Each of the four track wheels of a pool robot turns on a fixed axle that stands out from a plastic side frame. Design that axle.

Datum: the outer face of the frame's boss. The boss is 17.2 mm long with a plain 10 mm bore, and there are 3.5 mm free behind it. The wheel has two acetal bushes of 10 mm bore and measures 28 mm over their flanges. It needs about half a millimetre of end play and is kept on by a 12 x 1 mm washer and an M4 x 10 screw.

Worst case, the robot is set down full of water on one wheel: 250 N upward, with 90 N of track pull at right angles, both 17.6 mm out from the datum. Salted or chlorinated water, sand. Wheels must come off in a workshop without the axle turning. 120,000 a year.

The two loads add up to 266 N, and 17.6 mm out they bend the axle with 4.7 N m at the boss. In a solid 9.8 mm section that is about 51 MPa, far below what stainless 316 bears. 316 is chosen for the salt.

The axle goes in from behind. A head of 14 x 2 mm rests on the boss's inner face, so a pull on the wheel meets the head and not the press fit. The seat is knurled to 10.08 mm, which keeps it from turning when the screw is undone.

The journal is 9.8 mm, for 0.2 mm of play in the bushes. It ends 28.6 mm outside the boss; with 28 mm of wheel that leaves 0.6 mm of end play when the washer is tight.

The M4 thread is 12 mm deep for 9 mm of screw. Its drill hole ends well outside the boss, so the most loaded section stays solid. All of it is turned from bar in one chucking.

The model, in build123d:

```python
"""Axle. z = 0 lies under the head, on the boss's inner face, and z points outward to the wheel; the datum, the boss's outer face, is at z = 17.2.
TRACK_X and AXLE_X are measured from the robot's middle, where the datum is at 158.2."""

from build123d import *

TRACK_X = 158.5
EDGE = 0.5  # chamfer of shaft ends
PLAY = 0.2  # of a shaft in its bush, taken off the shaft; the press fit and the swelling of acetal use up 0.07
AXLE_D, AXLE_HEAD, AXLE_X = 10, (14, 2), (141, 186.8)  # under its head, and its end


def turned(points):
    """A profile of (radius, z), turned about z."""
    return Solid.revolve(Face(Wire.make_polygon([(r, 0, z) for r, z in points])), 360, Axis.Z)


AXLE_L = AXLE_X[1] - AXLE_X[0]
AXLE_SEAT = TRACK_X - 0.5 - AXLE_X[0]
AXLE_TAP, AXLE_DRILL, AXLE_SINK = 12, (3.3, 16), 4.6  # M4: depth of the thread; the drill and its depth; countersink


def axle_profile():
    """Radius and z, from the outer end to the head: the journal, then the knurled seat that is pressed into the side frame."""
    journal, seat = (AXLE_D - PLAY) / 2, (AXLE_D + 0.08) / 2
    return [(journal - EDGE, AXLE_L), (journal, AXLE_L - EDGE), (journal, AXLE_SEAT), (seat, AXLE_SEAT - 0.5), (seat, 0), (AXLE_HEAD[0] / 2, 0), (AXLE_HEAD[0] / 2, -AXLE_HEAD[1])]


with BuildPart() as axle:
    add(turned([(0, AXLE_L), *axle_profile(), (0, -AXLE_HEAD[1])]))
    bore, tip = AXLE_DRILL[0] / 2, AXLE_L - AXLE_DRILL[1]
    add(turned([(0, tip), (bore, tip + 0.6), (bore, AXLE_L - AXLE_TAP), (2, AXLE_L - AXLE_TAP), (2, AXLE_L + 2 - AXLE_SINK / 2), (AXLE_SINK / 2, AXLE_L), (0, AXLE_L)]), mode=Mode.SUBTRACT)

result = axle.part
```
